Loose pans for a shop balance: two to a scale, 4,000 a year. They hold tea, sweets, flour and the like, get lifted out to pour, and are washed by hand. They are also the part that customers look at.

What each must do:

- Hold half a litre of loose goods, or weights up to 2 kg (3 kg by mistake).
- Stand flat on a cradle whose three arms reach past a radius of 80 mm, with three rests between them out to 60 mm.
- Drop between the cradle's three upturned tips. From the pan's centre, their inner faces are at 84.5 mm at floor level and 85.5 mm at their tops, 15 mm up. It should lift out without catching.
- Stay within a radius of 95 mm, so that the scale fits its shelf.
- Have no sharp edge for fingers or cloths, and no seam that holds flour.

Half a litre between tips at 84.5 mm asks for a shallow, wide dish. With an inside radius of about 82 mm and a depth of 27 mm it holds π × 82² × 27 = 570 cm³.

It is spun in one piece from 0.6 mm brass C260, which forms well and polishes bright. At 4,000 a year a spinning former is enough, with no press tools. Spinning asks for a wall that opens upward, here by 3.5°, and for a rounded corner, 2.5 mm inside, which also wipes clean.

The floor is flat to a radius of 79 mm, so it rests on the arms and on all three rests. The wall stands 2.4 mm clear of the tips.

The rim is rolled outward into a bead 2.4 mm across, which stiffens the thin wall and turns the raw edge down. That edge must be smoothed, because fingers lift the pan there. The bead makes the pan 171 mm across. It lies more than 10 mm above the tips, so it doesn't catch on them.

The model, in CadQuery:

```python
"""Pan."""

from math import cos, radians, sin, tan
import cadquery as cq

PAN_D, PAN_H, PAN_T, PAN_SLOPE, PAN_CORNER, PAN_BEAD, PAN_CURL = 171, 28, 0.6, 3.5, 2.5, 1.2, 175


def arc_point(centre, radius, angle):
    """The point of a circle at an angle in degrees."""
    return centre[0] + radius * cos(radians(angle)), centre[1] + radius * sin(radians(angle))


def pan_line(out=0):
    """The inside of the pan from its axis to its rim, which is rolled outward.

    Its points are moved by out towards the outside of the pan.
    """
    slope = radians(PAN_SLOPE)
    top = (PAN_D / 2 - PAN_BEAD * (1 + cos(slope)), PAN_H - PAN_BEAD * (1 - sin(slope)))
    foot = top[0] - (top[1] - PAN_T) * tan(slope)
    corner = (foot - PAN_CORNER * tan(radians(90 - PAN_SLOPE) / 2), PAN_T + PAN_CORNER)
    bead = (PAN_D / 2 - PAN_BEAD, PAN_H - PAN_BEAD)
    return [
        (0, PAN_T - out),
        *(arc_point(corner, PAN_CORNER + out, a) for a in (-90, -(90 + PAN_SLOPE) / 2, -PAN_SLOPE)),
        *(arc_point(bead, PAN_BEAD - out, 180 - PAN_SLOPE - a) for a in (0, PAN_CURL / 2, PAN_CURL)),
    ]


inside, outside = pan_line(), pan_line(PAN_T)

result = (
    cq.Workplane("XZ")
    .moveTo(*inside[0])
    .lineTo(*inside[1])
    .threePointArc(inside[2], inside[3])
    .lineTo(*inside[4])
    .threePointArc(inside[5], inside[6])
    .lineTo(*outside[6])
    .threePointArc(outside[5], outside[4])
    .lineTo(*outside[3])
    .threePointArc(outside[2], outside[1])
    .lineTo(*outside[0])
    .close()
    .revolve(360, (0, 0, 0), (0, 1, 0))
)
```
